Where a welding robot's torch cable meets the torch neck, a live copper joint carries 350 A. This part covers it and takes the cable's pull. Distances are from the part's neck end, toward the cable.

- Neck: electrically dead, ends at 12.5 mm, M18 × 1.5 outside over its last 11 mm and plain 18 mm ahead of that, with a keyway 4 mm wide whose floor is 7.5 mm from the axis. A clamp face lies 0.5 mm ahead of the part.
- Copper joint: 16 mm across from 15 to 33.5 mm, 15 mm across to 56.5 mm.
- Cable: 16 mm jacket from there on, held by a band 7 mm wide that closes to 19.2 mm.
- A 22 mm rubber sleeve, 38 mm long, covers the cable side.
- Side pull about 30 N at 66 mm; bending and twist must bypass the copper.
- Warm, with spatter nearby; 300 a year.

The cover must insulate, stand heat and carry a thread, so it is turned from phenolic laminate rod. It screws onto the neck's M18 × 1.5 thread. With a thread that starts at its face it would stop 1.5 mm short, because that thread can't pass the neck's plain 18 mm shank. So the mouth is bored out to 18.5 mm for the first 2.5 mm, which leaves 10 mm of thread in mesh. An M4 set screw in its wall reaches into the keyway and stops it unscrewing.

Behind the thread a 16.5 mm bore clears the copper by 0.25 mm all round, so the cable's forces run through the cover instead, as its tail grips the jacket. The head is 24 mm across for 28 mm; the tail is 20 mm across and ends at 66 mm. Two crossed slots, 16 mm deep, split the tail into four fingers, which the band holds on the jacket. The band closes only to the groove's own 19.2 mm, so a 16.5 mm bore would stay 0.25 mm clear of the jacket all round and leave the pull to the copper. From 57 mm to the end the bore therefore narrows to 15.5 mm, which squeezes the jacket by 0.25 mm all round. The copper end is 16 mm across and doesn't pass the tail, so the rubber sleeve and then the cover are slid onto the cable before that end is crimped on. A new cover means crimping the cable anew. The slots start at 50 mm and open onto the last 6.5 mm of live copper. Only the rubber sleeve insulates it there, so never weld with the sleeve off, torn or burnt. The band lies in a 19.2 mm groove and can't slip off.

A 30 N side pull bends the tail's root with 30 × 38 = 1140 N mm, under 3 MPa.

The part in build123d (millimetres):

```python
"""Torch body."""

from typing import NamedTuple
from build123d import *

X, Y, Z = Vector(1, 0, 0), Vector(0, 1, 0), Vector(0, 0, 1)
STOCK = 3
LEAD = 0.5  # lead-in chamfer of seats and spigots
PITCH = {2: 0.4, 3: 0.5, 4: 0.7, 5: 0.8, 6: 1, 8: 1.25, 10: 1.5, 20: 2.5}
PIVOT_X = -238
CLAMP_L = 26
NECK_START = -212
NECK_THREAD = (18, 1.5)
TORCH_BODY_D = 24
TORCH_BODY_L = 28
TORCH_TAIL, TAIL_SLOT, TAIL_BAND = (20, 38), (4.5, 16), (19.2, 7, 1.5)  # under the rubber sleeve; the band's seat, its width and the rim behind it
TORCH_MOUTH, TAIL_GRIP = (18.5, 2.5), (15.5, 9)  # clears the neck's plain shank; squeezes the cable's 16 mm jacket under the band


def facing(way, at=(0, 0, 0)):
    """The plane through at whose normal is way."""
    return Plane(Vector(at), x_dir=Y if abs(way.X) > 0.9 else X, z_dir=way)


def polygon(points):
    return Face(Wire.make_polygon([(x, y, 0) for x, y in points]))


def rounded(w, h, r, at=(0, 0)):
    with BuildSketch() as sketch:
        with Locations(at):
            if w == h == 2 * r:
                Circle(r)
            elif min(w, h) == 2 * r:
                SlotOverall(max(w, h), 2 * r, rotation=0 if w > h else 90)
            elif r:
                RectangleRounded(w, h, r)
            else:
                Rectangle(w, h)
    return sketch.face()


def turned(profile, plane=Plane.XY, mode=Mode.ADD):
    """Revolves (radius, height) points about the plane's normal; a third number rounds that corner."""
    face = polygon([p[:2] for p in profile])
    for p in profile:
        if len(p) > 2:
            face = face.fillet_2d(p[2], [face.vertices().sort_by_distance((p[0], p[1], 0))[0]])
    return revolve(plane.location * Plane.XZ.location * face, Axis(plane.origin, plane.z_dir), mode=mode)


def eased(profile, *corners, c=LEAD):
    """The profile with a chamfer at each of these corners."""
    points = []
    for k, p in enumerate(profile):
        near = [(Vector(q) - Vector(p)).normalized() * c + Vector(p) for q in (profile[k - 1], profile[(k + 1) % len(profile)])]
        points += [(round(v.X, 3), round(v.Y, 3)) for v in near] if k in corners else [p]
    return points


class Holes(NamedTuple):
    """Holes of one size; points are their mouths, way leads out. Kinds: through, blind, tap, tap through, ream, ream through, sink."""

    points: list
    way: Vector
    d: float
    depth: float
    kind: str = "through"

    @property
    def drill(self):
        """Diameter and depth of the drilled hole."""
        if self.kind == "tap":
            return round(self.d - PITCH[self.d] + 0.001, 1), self.depth + 3 * PITCH[self.d]
        if self.kind == "tap through":
            return round(self.d - PITCH[self.d] + 0.001, 1), self.depth
        if self.kind.startswith("ream"):
            return round(self.d - (0.2 if self.d <= 13 else 0.5), 1), self.depth + 0.5 * (self.kind == "ream")
        return self.d, self.depth

    def cutters(self):
        r, (d, deep), above = self.d / 2, self.drill, 0 if self.kind == "sink" else 0.5
        end = [(d / 2, -self.depth), (d / 2, -deep), (0, -deep - 0.3 * d)] if self.kind in ("tap", "ream") else [(0, -self.depth - 0.3 * d * (self.kind == "blind"))]
        section = Plane.XZ * polygon([(0, above), (r, above), (r, -self.depth), *end])
        return [facing(self.way, p) * Solid.revolve(section, 360, Axis.Z) for p in self.points]

    def reversed(self, thickness):
        """The same through holes, seen from the other face."""
        return Holes([Vector(p) - self.way * thickness for p in self.points], -self.way, self.d, thickness)

    def screws(self, frame, grip):
        """Places of the screws that go into these holes through grip."""
        return [frame * facing(self.way, Vector(p) + self.way * grip).location for p in self.points]

    def threads(self):
        return [{"male": False, "d": self.d, "pitch": PITCH[self.d], "from": list(Vector(p)), "to": list(Vector(p) - self.way * self.depth)} for p in self.points]


class Pocket(NamedTuple):
    """A machined face or seat: its floor's middle, the way out, a diameter or (w, h, r), and the height cleared. mouth: height of the lead-in chamfer."""

    at: tuple
    way: Vector
    size: object
    height: float = STOCK + 2
    mouth: float = 0

    @property
    def shape(self):
        return self.size if isinstance(self.size, tuple) else (self.size, self.size, self.size / 2)

    def cutters(self):
        plane = facing(self.way, self.at)
        cutters = [plane * Solid.extrude(rounded(*self.shape), Z * self.height)]
        if self.mouth:
            cutters.append(plane.offset(self.mouth - LEAD - 1) * Solid.make_cone(self.size / 2 - 1, self.size / 2 + LEAD, LEAD + 1))
        return cutters


def machine(*features):
    """Cuts holes and pockets into the piece that is being built."""
    for feature in features:
        add(feature.cutters(), mode=Mode.SUBTRACT)


def revolved(profile, *features):
    with BuildPart() as part:
        turned(profile)
        machine(*features)
    return part.part


NECK_KEY_X = NECK_START - PIVOT_X
TORCH_BODY_X, TORCH_BODY_END, TORCH_BODY_BORE = NECK_KEY_X - CLAMP_L / 2 - 0.5, TORCH_BODY_L + TORCH_TAIL[1], NECK_THREAD[0] - NECK_THREAD[1]
TORCH_BODY_THREAD_L = TORCH_BODY_X + 2.5
BAND_Z = (TORCH_BODY_END - TAIL_BAND[2] - TAIL_BAND[1], TORCH_BODY_END - TAIL_BAND[2])
TORCH_BODY_PROFILE = eased([(TORCH_MOUTH[0] / 2, 0), (TORCH_BODY_D / 2, 0), (TORCH_BODY_D / 2, TORCH_BODY_L), (TORCH_TAIL[0] / 2, TORCH_BODY_L), (TORCH_TAIL[0] / 2, BAND_Z[0]), (TAIL_BAND[0] / 2, BAND_Z[0]),
                            (TAIL_BAND[0] / 2, BAND_Z[1]), (TORCH_TAIL[0] / 2, BAND_Z[1]), (TORCH_TAIL[0] / 2, TORCH_BODY_END), (TAIL_GRIP[0] / 2, TORCH_BODY_END),
                            (TAIL_GRIP[0] / 2, TORCH_BODY_END - TAIL_GRIP[1]), (TORCH_BODY_BORE / 2, TORCH_BODY_END - TAIL_GRIP[1]),
                            (TORCH_BODY_BORE / 2, TORCH_BODY_THREAD_L), (NECK_THREAD[0] / 2, TORCH_BODY_THREAD_L),
                            (NECK_THREAD[0] / 2, TORCH_MOUTH[1]), (TORCH_MOUTH[0] / 2, TORCH_MOUTH[1])], 1, 2, 8, 9)
TAIL_SLOTS = [Pocket((0, 0, TORCH_BODY_END - TAIL_SLOT[1]), Z, (*(TORCH_TAIL[0] + 8, TAIL_SLOT[0])[::j], TAIL_SLOT[0] / 2), TAIL_SLOT[1]) for j in (1, -1)]
TORCH_BODY_LOCK = Holes([(-TORCH_BODY_D / 2, 0, TORCH_BODY_X / 2)], -X, 4, (TORCH_BODY_D - TORCH_BODY_BORE) / 2, "tap through")  # its set screw is a key in the neck, locked clear of the keyway's floor

result = revolved(TORCH_BODY_PROFILE, *TAIL_SLOTS, TORCH_BODY_LOCK)
```
